- Closes the cable duct in the side of a robot's turret, and holds the fitting through which the harness leaves. It comes off to lay cables.
- Datum: the fitting's centre; x forward, z up, in mm.
- Fitting: thread M36 × 1.5, 5 mm long, with a 45 mm collar.
- M4 threads in the turret at (40, 81.5), (87, 81), (133, 79.5), (−13, 64.5), (−28.5, 20), (43, 18), (87, 19.5), (133, 20.5), (12, −24), (−23, −23).
- The flat machined rim follows arcs of about R31.5 round (−5, −10), hollow R18.5 round (52, −7), R38.5 round (125, 50) and R63.5 round (27, 26).
- A 1 mm rubber gasket lies between, squeezed to 0.8 mm.
- Dust and splashes to IP54; the conduit tugs as the arm moves.
- 400 a year.

Everything here lies in one plane, so a flat laser-cut plate does the job without a tool of its own. Aluminium 6061-T6, tumbled and painted, stands the weather of a welding shop.

The fitting decides the thickness. Its thread is 5 mm long, and a 5 mm plate gives it three full turns at 1.5 mm pitch, so no nut is needed inside the duct, where the leads lie. The same 5 mm keeps the plate flat between the screws, so the gasket is pressed evenly.

The outline runs just inside the turret's machined rim, about 197 × 128 mm overall. The ten holes are 4.5 mm, which gives the M4 screws 0.25 mm of play all round. They lie 6 to 8 mm from the edge, where the gasket still has rubber on both sides of each screw.

The part in CadQuery (millimetres):

```python
"""Duct cover, lying with its outer face up (+z). Its x and y are the brief's x and z, but count from the turret's axis and the floor: the fitting's centre is at (-165, 312)."""

import math
import cadquery as cq

CLEAR = {3: 3.4, 4: 4.5, 5: 5.5, 6: 6.6, 8: 9, 10: 11}


def polar(r, angle, x=0, y=0):
    return x + r * math.cos(math.radians(angle)), y + r * math.sin(math.radians(angle))


def tangents(arcs):
    """For each arc (centre u, v, radius; negative in a hollow corner) of an anticlockwise outline: its start, middle and end."""
    normals = [math.atan2(b[1] - a[1], b[0] - a[0]) - math.acos((a[2] - b[2]) / math.dist(a[:2], b[:2])) for a, b in zip(arcs, arcs[1:] + arcs[:1])]
    spans = []
    for (u, v, r), before, after in zip(arcs, normals[-1:] + normals, normals):
        sweep = (after - before) % math.tau if r > 0 else -((before - after) % math.tau)
        spans.append([polar(r, math.degrees(before + sweep * t), u, v) for t in (0, 0.5, 1)])
    return spans


def outline(arcs):
    """The closed wire of these arcs and the straight lines that touch them."""
    spans = tangents(arcs)
    wire = cq.Workplane("XY").moveTo(*spans[-1][2])
    for start, middle, end in spans:
        wire = wire.lineTo(*start).threePointArc(middle, end)
    return wire.close()


DUCT_COVER = [(-170, 302, 30), (-113, 305, -20), (-40, 362, 37), (-138, 338, 62)]
DUCT_COVER_T, DUCT_FITTING = 5, (-165, 312)
DUCT_SCREWS = [(-125, 393.5), (-78, 393), (-32, 391.5), (-178, 376.5), (-193.5, 332), (-122, 330), (-78, 331.5), (-32, 332.5), (-153, 288),
    (-188, 289)]

result = (
    outline(DUCT_COVER)
    .extrude(DUCT_COVER_T)
    .faces(">Z")
    .workplane(origin=(0, 0, DUCT_COVER_T))
    .pushPoints(DUCT_SCREWS)
    .hole(CLEAR[4])
    .pushPoints([DUCT_FITTING])
    .hole(36)
)
```
